Right half of a small drone's horizontal tail, with the elevator's servo in it. x is aft of the nose, y outboard, z up; mm.

- Joins a stub at y 10.7: x 544.8 to 660.7, 6.5 thick, centred on z 90.
- Carbon tubes of 3 mm come out of the stub at z 90: one at x 566 reaching y 46, one at x 611 reaching y 130.
- Elevator hinge from (626.4, 27.5) to (619.3, 160.5) on a 1.5 mm rod, ±35°. The elevator's nose is as thick as the tail there.
- Servo: 19 x 8.5 case standing upright, output down at x 586.6, y 17.2. Lugs seat at z 82.25, with screws at x 580.1 and 603.5; the case reaches z 93.25.
- Its lead comes from the stub at x 574; the plug on it is 5 wide and 3.6 high.
- Area with elevator: at least 0.0125 m².
- Air load: up to 3 N, half-way out.
- -10 to 60 °C, dry. 100 a year.

A flat section with a round nose is enough for a tail, and it keeps the hinge line simple. It tapers from about 116 mm of chord at the root to 60 near the tip, at y 174, which gives 0.014 m².

The tubes carry the bending. The rest is a PA12 shell, sintered, with a 0.8 mm skin and three ribs. Each tube is held at the root and at its end, with 1.5 mm of room beyond for nylon's shrinkage in the cold.

The servo is deeper than the tail. I put it in a window right through, its back level with the top skin, and add a pad underneath that brings the lugs' seat down to z 82.25. So it unscrews from below. Its plug has to pass a slot in front of the window. The plug is 5 mm wide and would have no play in a slot of its own width, so the slot is 5.6 mm wide, which leaves 0.3 mm on each side.

The elevator turns in a rounded cove with 0.5 mm of clearance, and the rod's bore runs on into solid blocks at both ends.

Powder is the risk in a shell this thin. The ribs leave a straight lane from x 585 to 606, with windows in the cove and an outlet at the tip.

The model, in build123d:

```python
"""Tailplane right."""

import math
from build123d import *

SKIN = 0.8  # wall of wings and tail
EDGE = 0.9  # thickness of trailing edges
FIT = 0.3  # play of a printed socket on what it takes
GAP = 0.5  # between printed faces that move
LEAD_IN = 0.3  # chamfer at the mouth of a socket
BOOM_Z = 90
TAIL_LE, TAIL_SWEEP, TAIL_TE, TAIL_TAPER = 541.7, 0.29, 661.3, 0.058
TAIL_ROOT, TAIL_END = 10.7, 171.5
TAIL_THICK = (6.6, 5)  # root and tip
TAIL_TIP = [(172.8, 593, 650.5, 4.3), (173.7, 596, 640, 3), (174.3, 604, 625, 1.3)]  # y, leading edge, trailing edge, thickness
ELEVATOR = ((626.4, 27.5), (619.3, 160.5))


def between(a, b, share):
    return a + (b - a) * share


def plate_section(plane, nose, knee, tail, thick, wall=0.0):
    """A tail section: an elliptic nose, flat sides as far as the knee, and a wedge to the trailing edge."""
    half, blend = thick / 2 - wall, nose + min(2.2 * thick, (knee - nose) * 0.8)
    front, edge = nose + 2.6 * wall, 0.5 if wall else EDGE / 2
    back = between(knee, tail, (half - edge) / (thick / 2 - EDGE / 2))
    arc = [(blend - (blend - front) * math.sin(k * math.pi / 8), half * math.cos(k * math.pi / 8), 0) for k in range(9)]
    corners = [(blend, -half, 0), (knee, -half, 0), (back, -edge, 0), (back, edge, 0), (knee, half, 0), (blend, half, 0)]
    pace = (blend - front) * math.pi / 8
    round_nose = Edge.make_spline([Vector(p) for p in arc], [Vector(-pace, 0, 0), Vector(pace, 0, 0)], parameters=list(range(9)), scale=False)
    return plane * Wire([round_nose, *(Edge.make_line(a, b) for a, b in zip(corners, corners[1:]))])


def span_plane(y, z=0.0):
    """A rib's plane: sketch x runs aft, sketch y up from z, and the normal points to the left."""
    return Plane((0, y, z), x_dir=(1, 0, 0), z_dir=(0, -1, 0))


def tail_row(y):
    """Leading edge, hinge line, trailing edge and thickness of the tailplane at y."""
    (x0, y0), (x1, y1) = ELEVATOR
    return TAIL_LE + TAIL_SWEEP * y, between(x0, x1, (y - y0) / (y1 - y0)), TAIL_TE - TAIL_TAPER * y, between(*TAIL_THICK, y / TAIL_END)


def tailplane(wall=0.0):
    rows = [(y, *tail_row(y)) for y in (TAIL_ROOT + 1.25 * wall, TAIL_END - wall / 2)]
    rows += [] if wall else [(y, nose, min(tail_row(y)[1], (nose + tail) / 2), tail, thick) for y, nose, tail, thick in TAIL_TIP]
    return Solid.make_loft([plate_section(span_plane(y, BOOM_Z), *row, wall) for y, *row in rows], ruled=True)


SPAR_ROOM = 1.5
SPAR_FLOOR = 1
RIB = 0.85
HINGE_BORE = 1.8
HINGE_SEAT = 8
SMALL_SERVO = dict(long=19, wide=8.5, up=5, down=11, axis=4.3, ears=27, ear=1, pitch=23.4, hole=1.8, collar=7, rise=2.5, spline=3.9, stub=2.5)
ELEVATOR_HORN = (30.5, 4.7)
TAIL_SERVO = (586.6, 17.2, BOOM_Z - 7.75)  # output axis and ears' seat
PILOT = {1.7: 1.3, 2.2: 1.7}  # holes for thread-forming screws
ROD_D = 3
TAIL_RODS = [(566, 46), (611, 130)]  # x, reach to each side
TAIL_RIBS = (46.5, 88, 130.5)
TAIL_LEAD_X = 574
TAIL_LANE = (585, 606)
TAIL_OUTLET = (605, 166)
OUTLET = (10, 4.5)


def block(x, y, z):
    """A box between the limits given for each axis."""
    return Solid.make_box(abs(x[1] - x[0]), abs(y[1] - y[0]), abs(z[1] - z[0]), Plane((min(x), min(y), min(z))))


def round_bar(d, start, end):
    way = Vector(end) - Vector(start)
    return Solid.make_cylinder(d / 2, way.length, Plane(start, z_dir=way))


def lead_in(d, mouth, inward):
    """The cone that chamfers a bore's mouth."""
    return Solid.make_cone(d / 2 + LEAD_IN + 0.1, d / 2 - 0.1, LEAD_IN + 0.2, Plane(Vector(mouth) - Vector(inward) * 0.1, z_dir=inward))


def about(middle, size):
    return middle - size / 2, middle + size / 2


def finished(builder):
    """The piece as one solid."""
    return builder.part.solids().sort_by(SortBy.VOLUME)[-1].fix()


def servo_ears(servo):
    middle = servo["axis"] - servo["long"] / 2
    return middle - servo["pitch"] / 2, middle + servo["pitch"] / 2


TALL = (0, 250)
UP = (0, 0, 1)
AFT = (1, 0, 0)
OUT = (0, 1, 0)


class Surface:
    """An aileron or elevator of the right side. In its plane, z runs outboard along the hinge, x aft and y down."""

    def __init__(self, ends, heights, radii, trailing_edge, edge_z, horn):
        start, end = (Vector(x, y, z) for (x, y), z in zip(ends, heights))
        way = (end - start).normalized()
        self.plane = Plane(start, x_dir=Vector(1, 0, 0) - way * way.X, z_dir=way)
        self.long, self.radii = (end - start).length, radii
        self.tails = [self.plane.to_local_coords(Vector(trailing_edge(y), y + (trailing_edge(y) - x) * self.plane.x_dir.Y, edge_z)) for x, y in ends]
        self.horn_at, self.tab = round((horn[0] - start.Y) / way.Y, 1), horn[1]

    def radius(self, along):
        return between(*self.radii, along / self.long)

    def section(self, along, wall=0.0):
        tail, radius = between(*self.tails, along / self.long), self.radius(along)
        chord = math.hypot(tail.X, tail.Y)
        lean = math.asin((radius - EDGE / 2) / chord)
        edge = 0.5 if wall else EDGE / 2
        radius -= wall
        chord = (radius - edge) / math.sin(lean)
        x, y = radius * math.sin(lean), radius * math.cos(lean)
        corners = [(x, y, 0), (chord, edge, 0), (chord, -edge, 0), (x, -y, 0)]
        outline = Wire([Edge.make_three_point_arc((x, -y, 0), (-radius, 0, 0), (x, y, 0)), *(Edge.make_line(a, b) for a, b in zip(corners, corners[1:]))])
        return Location((0, 0, along), (0, 0, math.degrees(math.atan2(tail.Y, tail.X)))) * outline

    def cove(self, grow=0.0):
        """What the surface takes out of its wing, grown by a wall."""
        sections = []
        for along in (-GAP - 2 * grow, self.long + GAP + 2 * grow):
            radius = self.radius(along) + GAP
            lip, radius = 0.62 * radius + grow, radius + grow
            high = math.sqrt(radius**2 - lip**2)
            corners = [(-lip, high, along), (-lip, 15, along), (60, 15, along), (60, -15, along), (-lip, -15, along), (-lip, -high, along)]
            sections.append(Wire([Edge.make_three_point_arc(corners[-1], (-radius, 0, along), corners[0]), *(Edge.make_line(a, b) for a, b in zip(corners, corners[1:]))]))
        return self.plane * Solid.make_loft(sections, ruled=True)

    def faces(self, x):
        """How far the underside and the top lie below the hinge at the horn, x behind it."""
        tail, radius = between(*self.tails, self.horn_at / self.long), self.radius(self.horn_at)
        middle, half = tail.Y * x / tail.X, between(radius * 1.01, EDGE / 2, x / tail.X)
        return middle + half, middle - half

    def point(self, x, y, along):
        return self.plane.from_local_coords((x, y, along))


elevator = Surface(ELEVATOR, [BOOM_Z] * 2, [tail_row(y)[3] / 2 for _, y in ELEVATOR], lambda y: tail_row(y)[2], BOOM_Z, ELEVATOR_HORN)
ELEVATOR_ROD_END = (TAIL_TIP[1][0] - ELEVATOR[0][1]) / elevator.plane.z_dir.Y


def sided(point, s=1):
    """A point or direction of the right side, as it lies on side s."""
    x, y, z = Vector(point)
    return [round(x, 4), round(s * y, 4), round(z, 4)]


def place(origin, z=UP, x=None, s=1):
    z = Vector(z).normalized()
    x = Vector(x) if x else Vector(AFT) - z * z.X if abs(z.X) < 0.9 else Vector(OUT)
    return Plane(tuple(sided(origin, s)), x_dir=(x.X, s * x.Y, x.Z), z_dir=(z.X, s * z.Y, z.Z)).location


def along(surface, s, x, y, z, way=1, across=None):
    """A place in the surface's plane, with its z axis along the hinge."""
    return place(surface.point(x, y, z), surface.plane.z_dir * way, across or surface.plane.x_dir, s)


servo, (x, y, seat) = SMALL_SERVO, TAIL_SERVO
middle = x - servo["axis"] + servo["long"] / 2
pad_x, pad_y = about(middle, servo["ears"] + 1.6), (TAIL_ROOT + 0.5, y + servo["wide"] / 2 + 1.3)
with BuildPart() as half:
    add(tailplane())
    add(block(pad_x, pad_y, (seat, BOOM_Z - 2)))  # the servo's ears bear on this pad
    # the hollow, less ribs and sockets
    room = tailplane(SKIN) - elevator.cove(SKIN)
    ribs = [block(span, about(rib_y, RIB), TALL) for rib_y in TAIL_RIBS for span in ((500, TAIL_LANE[0]), (TAIL_LANE[1], 700))]
    sockets = [block(about(rod_x, ROD_D + 2.2), span, TALL) for rod_x, reach in TAIL_RODS for span in ((0, TAIL_ROOT + 5), (reach - 5, reach + SPAR_ROOM + SPAR_FLOOR))]
    room -= [*ribs, *sockets, block((pad_x[0] + 0.5, pad_x[1] - 0.5), (0, pad_y[1] - 0.2), TALL)]
    room -= [elevator.plane * block((-2.2, 2.2), (-9, 9), (-HINGE_SEAT - 1.5, -1)), elevator.plane * block((-2.2, 40), (-9, 9), (elevator.long + 1, ELEVATOR_ROD_END + 3))]
    add(room, mode=Mode.SUBTRACT)
    add(elevator.cove(), mode=Mode.SUBTRACT)
    add([block(about(middle, servo["long"] + GAP), about(y, servo["wide"] + GAP), TALL),
         block((TAIL_LEAD_X, middle), about(y, 5.6), about(BOOM_Z, 4)),  # the servo's plug, 5 wide and 3.6 high, passes here
         block(about(TAIL_LEAD_X, 8), (0, TAIL_ROOT + 3), about(BOOM_Z, 4.2)),
         block((632, 642), (0, TAIL_ROOT + 3), about(BOOM_Z, 2)),
         *(round_bar(PILOT[1.7], (x - ear, y, seat - 1), (x - ear, y, seat + 4.7)) for ear in servo_ears(servo)),
         *(round_bar(ROD_D + FIT, (rod_x, 0, BOOM_Z), (rod_x, reach + SPAR_ROOM, BOOM_Z)) for rod_x, reach in TAIL_RODS),
         elevator.plane * round_bar(HINGE_BORE, (0, 0, -HINGE_SEAT), (0, 0, ELEVATOR_ROD_END + 3))], mode=Mode.SUBTRACT)
    add([lead_in(ROD_D + FIT, (rod_x, mouth, BOOM_Z), OUT) for rod_x, reach in TAIL_RODS for mouth in (TAIL_ROOT, reach - 5)], mode=Mode.SUBTRACT)
    with BuildSketch(Plane.XY.offset(BOOM_Z + TAIL_THICK[0] / 2 - 1)), Locations((middle + 3, y)):  # the step behind the servo's window
        Rectangle(servo["long"] + GAP, servo["wide"] + GAP)
    extrude(amount=2, mode=Mode.SUBTRACT)
    # for the powder: the lane runs on through the servo's pocket, each bay beyond the first rib has a window in the cove, and the tip an outlet
    add([block((TAIL_LANE[0], middle + servo["long"] / 2 - 1), (0, pad_y[1] + 1), about(BOOM_Z, 4)),
         *(elevator.plane * block((-6, 0), about(0, 3), about(elevator.long * share, 14)) for share in (0.3, 0.62, 0.88))], mode=Mode.SUBTRACT)
    with BuildSketch(Plane.XY.offset(BOOM_Z)), Locations(TAIL_OUTLET):
        SlotOverall(*OUTLET)
    extrude(amount=-TAIL_THICK[0], mode=Mode.SUBTRACT)

result = finished(half)
```
